- Backbone of a folding pocket tool: carries two pivots, and stops, detains and locks the two outer tools.
- Datum: rear pivot; x forward, y up.
- Pivot barrels, 4.97 mm, at x 0 and 94.
- Two drivers with a washer between them, 6.0 mm thick together, fold inside from the top.
- A 2.5 mm knife turns outside one side, a 1.5 mm scissor arm outside the other, each 0.43 mm off.
- Open, their stop shoulders lie at x 99.5 (knife) and 97.9, y 8.2 to 9.2; their lock faces at x 88.85, sloped 9°.
- Folded, each has a 2 mm detent hole at (87.1, -1.4).
- Driver-lock lever from below: 3 mm pin at (10.5, -5.5), with a 2.45 mm tail flared in the scissors' wall; the lever's 8 mm wide tooth at x -1.65 to 0.3, below y -5.4.
- Leaf spring fixed inside the bottom at x 70 by a rivet with a 3.45 mm shoulder.
- Covers hook over the top edges, x 70 to 78.4.
- Load: 100 N on the knife at x 134, up or down.
- Thumb release; no hand fitting; sweat.
- 60,000 a year.

One piece of 1 mm 420 stainless does all these jobs. At 60,000 a year a progressive die pays; the frame is then hardened to about 45 HRC, because the lock carries 100 × 40 ÷ 3.75 ≈ 1,070 N.

The section is a channel 6.2 mm wide inside. Its floor runs only from x 33.3 to 96, leaving the rear open for the lever. Notches in both walls take the lever's tooth.

A finger 31.4 mm long is slit from each wall. The knife's is 5.2 mm wide and, in the tool, stands 1.8° out, wedged behind its tang; the scissors' lies flat until they lock. Each end bears on a land below the pivot and is set back 0.3 mm above it, so it turns the tool onto its stop. A bump on each finger fits the detent hole.

Before hardening, both fingers are bent 3.3° outward at the root, 1.5° past where they lock. The model shows them so, free of the tool; the knife and scissors press them back, which gives them their spring. Made as they sit in the tool, one at 1.8° and one flat, they would have none: the scissors would have neither lock nor detent; the knife's detent would be weak, and nothing would press its finger behind the tang.

Flanges bent 3.4 mm outward form the stops. The front bore is ground from the fingers' ends, and the flanges' ends from the bore, which avoids hand fitting: on a 9° face, 0.1 mm of error at a finger's end would shift its wedging by 0.1 ÷ tan 9° ≈ 0.6 mm or more, and it has only 0.56 mm of bite. The grinding fixture holds the fingers pressed back to 1.8°: left free, their ends would stand over 0.06 mm nearer the root, and the bore with them, which would cost 0.4 mm of that bite.

The model, in CadQuery:

```python
"""Frame. The rear pivot is at x = y = 0; z = 0 lies 5.4 mm outside the far wall, which is the knife's."""

from math import cos, radians, sin, tan
import cadquery as cq

PITCH = 94  # between the pivots
TOP, FLOOR = 9.2, -9.6
SIDE_PLAY = 0.03
BORE = 5
BARREL_D = 4.97
WALL, BEND_R, CHANNEL = 1, 1.5, 6.2
COVER_T = 1
FAR_POCKET = 3.4
WASHER_T = 0.4
REAR_HEAD_H = 1
Z_FAR = REAR_HEAD_H + COVER_T + FAR_POCKET
Z_NEAR = Z_FAR + CHANNEL + 2 * WALL
Z_MID = (Z_FAR + Z_NEAR) / 2
GAP = WASHER_T + SIDE_PLAY  # between a wall and its tool
FLOOR_X = (33.3, 96)
FLANGE_X, FLANGE_W = 79.5, 3.4
SCISSOR_STOP, BLADE_STOP = 3.9, 5.5  # ends of the two flanges, from the front pivot
Y_LOW, Y_HIGH = FLOOR + WALL + BEND_R, TOP - WALL - BEND_R  # where the walls' bends begin
HOOK_X, NAIL_X = (70, 78.4), (11, 22)  # a cover's hook, and the room for a nail to lift the folded drivers
NAIL_NOTCH = [(NAIL_X[1], TOP, 2), (NAIL_X[1] - 2, 7, 2), (NAIL_X[0] + 2, 7, 2), (NAIL_X[0], TOP, 2)]
RELIEF = [(FLANGE_X, Y_HIGH, 0), (FLANGE_X, 6, 0.6), (HOOK_X[0] - 0.5, 6, 0.6), (HOOK_X[0] - 0.5, TOP, 0.6)]  # for the flange's bend and the hook
WALL_OUTLINE = [
    (-7, TOP, 8.5), (-7, -7.9, 4), (-1.8, -7.9, 0.5), (-1.8, -4.9, 0.5), (0.6, -4.9, 0.5), (0.6, -8.3, 1.3), (3.2, -8.3, 2),
    (4.6, -7.6, 2), (8.2, -7.6, 3), (10.6, -8.6, 3), (12.8, -7.6, 3), (16, -7.6, 6), (21, -5.4, 12), (27, -5.1, 8), (31, -6.8, 2),
    (FLOOR_X[0], -6.8, 0.25), (FLOOR_X[0], Y_LOW, 0), (FLOOR_X[1], Y_LOW, 0), (100.2, -6, 4), (101.6, 0, 14),
    (101.3, Y_HIGH, 1.7), *RELIEF, *NAIL_NOTCH]
WALL_WINDOWS = [[(20.3, 1.2, 0.6), (29.5, 1.2, 0.6), (29.5, 5, 0.6), (20.3, 5, 0.6)],
                [(48, -1.8, 0.6), (49.3, -1.8, 0.6), (49.3, 3.8, 0.6), (44.6, 3.8, 0.6)]]
PIN_AT = (10.5, -5.5)
PIN_D = 3
PIN_FLARE = 3.2
LOCK_X = 5.15
FINGER_ROOT = 57.5
FINGER_SET = 1.8  # degrees outward, where the fingers wedge
FINGER_PRELOAD = 1.5  # degrees that they are bent further before hardening, for their spring and to follow wear
FINGER_END = FINGER_ROOT + (PITCH - LOCK_X - FINGER_ROOT + BORE - BARREL_D + WALL * sin(radians(FINGER_SET))) / cos(radians(FINGER_SET))  # it takes up the pivot's play
FINGER_Y, NEAR_TOP, FAR_TOP = (-5, 2.1), 0.9, 0.2  # edges of their ends, upper edges of their shanks
LAND_Y, END_RELIEF = -3, 0.3  # each end bears only on a land below the pivot, so it wedges its tool against the stop and follows wear
FINGER_TIP = [(FINGER_END, FINGER_Y[0], 0.5), (FINGER_END, LAND_Y, 4), (FINGER_END - END_RELIEF, FINGER_Y[1], 0.5), (83.5, FINGER_Y[1], 4)]
WINDOW_TOP = [(78.2, FLOOR - 1, 0), (90.3, FLOOR - 1, 0), (90.3, 3.5, 1.5), (83.2, 3.5, 4), (80.2, 2.25, 4), (56.2, 2.25, 0.6)]  # slits as wide as a punch
NEAR_FINGER = [(FINGER_ROOT, -3.4, 0), (78.6, -3.4, 1), (80, FINGER_Y[0], 1), *FINGER_TIP, (80.5, NEAR_TOP, 4), (FINGER_ROOT, NEAR_TOP, 0)]
NEAR_WINDOW = [NEAR_FINGER[0], (55.7, -3.4, 0.8), (55.7, -5.1, 0.8), (78.2, -5.1, 1.5), *WINDOW_TOP, (56.2, NEAR_TOP, 0.6), NEAR_FINGER[-1]]
FAR_FINGER = [(FINGER_ROOT, FINGER_Y[0], 0), *FINGER_TIP, (79, FAR_TOP, 4), (FINGER_ROOT, FAR_TOP, 0)]  # wider, for a hand's force on the blade's spine
FAR_WINDOW = [FAR_FINGER[0], (56.2, FINGER_Y[0], 0.6), (56.2, -6.3, 0.6), (78.2, -6.3, 0.6), *WINDOW_TOP, (56.2, FAR_TOP, 0.6), FAR_FINGER[-1]]
BUMP_D = 1.4
BUMP_AT = (-6.9, -1.4)
SHOULDER_D = 3.5
TAIL_D = 2.5
FLOOR_RIVET_X = 70


def outline(workplane, corners):
    """A closed wire through corners (x, y, radius)."""
    points = [cq.Vector(x, y) for x, y, _ in corners]
    arcs = []
    for i, (_, _, radius) in enumerate(corners):
        point = points[i]
        back = (points[i - 1] - point).normalized()
        ahead = (points[(i + 1) % len(points)] - point).normalized()
        half = back.getAngle(ahead) / 2
        reach = radius / tan(half)
        middle = point + (back + ahead).normalized() * (radius / sin(half) - radius)
        arcs.append((radius, point + back * reach, middle, point + ahead * reach))

    wire = workplane.moveTo(arcs[0][3].x, arcs[0][3].y)
    for radius, start, middle, end in arcs[1:] + arcs[:1]:
        wire = wire.lineTo(start.x, start.y)
        if radius:
            wire = wire.threePointArc((middle.x, middle.y), (end.x, end.y))
    return wire.close()


def wall(z):
    sketch = outline(cq.Workplane("XY", origin=(0, 0, z)), WALL_OUTLINE)
    for window in WALL_WINDOWS:
        sketch = outline(sketch, window)
    return sketch.extrude(WALL)


def lock_finger(corners):
    """With its root at x = 0 and its bump on top."""
    finger = outline(cq.Workplane("XY", origin=(-FINGER_ROOT, 0, 0)), corners).extrude(WALL)
    x, y = PITCH + BUMP_AT[0] - FINGER_ROOT, BUMP_AT[1]
    bump, dimple = [
        cq.Solid.makeCone(BUMP_D / 2 + GAP, BUMP_D / 2, GAP, cq.Vector(x, y, z), cq.Vector(0, 0, 1))
        for z in (WALL, 0)]
    return finger.union(cq.Workplane(obj=bump)).cut(cq.Workplane(obj=dimple))


# floor, with its bends up to the walls
y_end = Y_LOW + 0.4
frame = outline(cq.Workplane("YZ", origin=(FLOOR_X[0], 0, 0)), [
    (y_end, Z_FAR, 0), (FLOOR, Z_FAR, BEND_R + WALL), (FLOOR, Z_NEAR, BEND_R + WALL), (y_end, Z_NEAR, 0),
    (y_end, Z_NEAR - WALL, 0), (FLOOR + WALL, Z_NEAR - WALL, BEND_R), (FLOOR + WALL, Z_FAR + WALL, BEND_R), (y_end, Z_FAR + WALL, 0),
]).extrude(FLOOR_X[1] - FLOOR_X[0])

# walls and their flanges
y_end = Y_HIGH - 0.4
for side, z_wall, stop in ((-1, Z_FAR, BLADE_STOP), (1, Z_NEAR - WALL, SCISSOR_STOP)):
    inner = Z_MID + side * CHANNEL / 2
    outer = inner + side * WALL
    edge = outer + side * FLANGE_W
    flange = outline(cq.Workplane("YZ", origin=(FLANGE_X, 0, 0)), [
        (y_end, inner, 0), (TOP, inner, BEND_R + WALL), (TOP, edge, 0),
        (TOP - WALL, edge, 0), (TOP - WALL, outer, BEND_R), (y_end, outer, 0),
    ]).extrude(PITCH + stop - FLANGE_X)
    frame = frame.union(wall(z_wall)).union(flange)

# lock fingers in their windows, bent outward as they stand free of the tool
for z, window in ((Z_FAR, FAR_WINDOW), (Z_NEAR, NEAR_WINDOW)):
    frame = frame.cut(outline(cq.Workplane("XY", origin=(0, 0, z)), window).extrude(WALL + BEND_R, both=True))
frame = frame.union(
    lock_finger(NEAR_FINGER)
    .rotate((0, 0, 0), (0, 1, 0), -FINGER_SET - FINGER_PRELOAD)
    .translate((FINGER_ROOT, 0, Z_NEAR - WALL))
)
frame = frame.union(
    lock_finger(FAR_FINGER)
    .mirror("XY")
    .rotate((0, 0, 0), (0, 1, 0), FINGER_SET + FINGER_PRELOAD)
    .translate((FINGER_ROOT, 0, Z_FAR + WALL))
)

# pivots, pin and floor rivet
frame = frame.cut(cq.Workplane("XY").pushPoints([(0, 0), (PITCH, 0)]).circle(BORE / 2).extrude(Z_NEAR + 1))
frame = frame.cut(cq.Workplane("XY").pushPoints([PIN_AT]).circle(PIN_D / 2).extrude(Z_MID))
frame = (
    frame.copyWorkplane(cq.Workplane("XY", origin=(0, 0, Z_NEAR)))
    .pushPoints([PIN_AT])
    .cskHole(TAIL_D, PIN_FLARE, 90, depth=2 * WALL)
)
frame = frame.cut(
    cq.Workplane("XZ", origin=(FLOOR_RIVET_X, FLOOR, Z_MID)).circle(SHOULDER_D / 2).extrude(2 * WALL, both=True)
)

result = frame
```
